On the pitch axle of a therapy robot, ball bearings of type 6805 (25 x 37 x 7 mm) sit side by side on a 25 mm journal, and this piece keeps the inner rings of two neighbours 5 mm apart. The inner rings' end faces reach out to about 28.8 mm in diameter; beyond that are the bearings' shields, which turn against them and mustn't be touched. It carries an end load of about 100 N, stays dry indoors, and 240 are used a year.

The piece must press on the inner rings alone. An outside diameter of 28.5 mm covers nearly all of their end faces and stops short of the shields.

The bore is 25.2 mm, so it slides over the journal without locating on it; the bearings do that. This leaves a wall of 1.65 mm and an area of 139 mm². At 100 N the stress stays under 1 MPa, so aluminium is ample.

It is turned and parted off from bar. The 5 mm length is what counts, with both ends square, because an error there tilts or loads the bearings. A 0.3 mm chamfer at each end of the bore helps it over the journal's edge and clears any burr from the rings.

The model, in build123d:

```python
"""Spacer."""

import math
from build123d import *

SPACER_L = 5


def outline(*points):
    """A face through corners (x, y), (x, y, radius) or (x, y, -chamfer)."""
    spots = [Vector(*p[:2]) for p in points]
    ends, edges = [], []
    for k, point in enumerate(points):
        here, size = spots[k], point[2] if len(point) > 2 else 0
        back, on = (spots[k - 1] - here).normalized(), (spots[(k + 1) % len(spots)] - here).normalized()
        half = math.radians(back.get_angle(on)) / 2
        reach = size / math.tan(half) if size > 0 else -size
        ends.append((here + back * reach, here + on * reach))
        if size > 0:
            edges.append(Edge.make_three_point_arc(ends[-1][0], here + (back + on).normalized() * (size / math.sin(half) - size), ends[-1][1]))
        elif size < 0:
            edges.append(Edge.make_line(*ends[-1]))
    edges += [Edge.make_line(a[1], b[0]) for a, b in zip(ends, ends[1:] + ends[:1]) if (a[1] - b[0]).length > 1e-6]
    face = Face(Wire(edges))
    return face if face.normal_at().Z > 0 else -face


def turn(*profile, mode=Mode.ADD):
    """Revolves corners (radius, z) about z."""
    revolve(Plane.XZ * outline(*profile), Axis.Z, mode=mode)


def turned(*profile):
    with BuildPart() as piece:
        turn(*profile)
    return piece.part


SPACER = [(12.6, 0, -0.3), (14.25, 0), (14.25, SPACER_L), (12.6, SPACER_L, -0.3)]

result = turned(*SPACER)
```
